Behind a sideboard's display shelf stands an oak panelled back, 22 mm thick and seen from the front; this rail closes its top and supports the shelf's rear, taking up to 150 N. Measure from mid-length and from the shelf's underside. Posts stand at 420 mm each way, with 8 mm bores 25 mm down, at mid-thickness. The shelf has matching bores at 150 mm each way. All these bores are 16 mm deep, for beech dowels 8 × 30 mm. The panel's opening is 710 mm wide and begins 74 mm down. The panel's tongue, 7.8 thick and 6.1 mm behind the frame's face, reaches 9.5 mm above the opening's edge and needs 2.5 mm more to swell. Two uprights have tenons in line with the tongue, 7.8 thick and 23.5 long, which run from 367 mm out to the posts. One per sideboard, 60 a year.

Sixty oak rails a year suit planed stock and a router. The blank is 840 × 74 × 22 mm and fills the space between posts, shelf and opening.

A groove 8 wide and 12 deep runs along the lower edge for the panel, deep enough for it to swell. Towards each end the same cutter goes down to 24 mm for the uprights' tenons. These mortises run out at the ends, where the posts cover them, and their inner ends stay round, 4 mm beyond the tenon.

Dowels join the rest: one 8 mm hole in each end and two in the top edge, all 16 deep. The end holes lie 21 mm clear of the mortises.

Strength is ample. With 150 N at mid-length, and only the 62 mm above the groove counted, bending is 31,500 / (22 × 62²/6), about 2 MPa.

The model, in FreeCAD:

```python
"""Upper top rail."""

import FreeCAD as App
import Part
from FreeCAD import Vector

POST_H = 345
DOWEL_D = 8
DOWEL_HOLE = 16
GROOVE_D, TENON_T, TENON_L = 12, 8, 24
DOOR_T = 22
PANEL_SUNK = 6
GROOVE_Z = DOOR_T - PANEL_SUNK - TENON_T
POST_Y = 420
FRAME_Z = 185
FRAME_W = 355
FRAME_H = 86
FRAME_PIN, SHELF_PIN = 25, 150
BOTH = (1, -1)


def grooved(length, width):
    """Y runs outward from the grooved edge, Z from the back to the face."""
    groove = Part.makeBox(length, GROOVE_D, TENON_T, Vector(-length / 2, 0, GROOVE_Z))
    return Part.makeBox(length, width, DOOR_T, Vector(-length / 2, 0, 0)).cut(groove)


def mortised(length, width, light):
    rail = grooved(length, width)
    low, high = GROOVE_Z, GROOVE_Z + TENON_T
    for s in BOTH:
        inner = s * (light + GROOVE_D)
        outer = s * (length - light - GROOVE_D)
        end = Part.Arc(
            Vector(inner, 0, low),
            Vector(inner - s * TENON_T / 2, 0, (low + high) / 2),
            Vector(inner, 0, high),
        ).toShape()
        sides = Part.makePolygon([
            Vector(inner, 0, high),
            Vector(outer, 0, high),
            Vector(outer, 0, low),
            Vector(inner, 0, low),
        ])
        slot = Part.Face(Part.Wire([end] + sides.Edges)).extrude(Vector(0, TENON_L, 0))
        rail = rail.cut(slot)
    return rail


def upper_rail(width):
    rail = mortised(2 * POST_Y, width, FRAME_W)
    for s in BOTH:
        rail = rail.cut(Part.makeCylinder(
            DOWEL_D / 2,
            DOWEL_HOLE,
            Vector(s * POST_Y, width - FRAME_PIN, DOOR_T / 2),
            Vector(-s, 0, 0),
        ))
    return rail


width = POST_H - FRAME_Z - FRAME_H
result = upper_rail(width)
for s in BOTH:
    result = result.cut(Part.makeCylinder(
        DOWEL_D / 2,
        DOWEL_HOLE,
        Vector(s * SHELF_PIN, width, DOOR_T / 2),
        Vector(0, -1, 0),
    ))
result = result.removeSplitter()
Part.show(result)
```
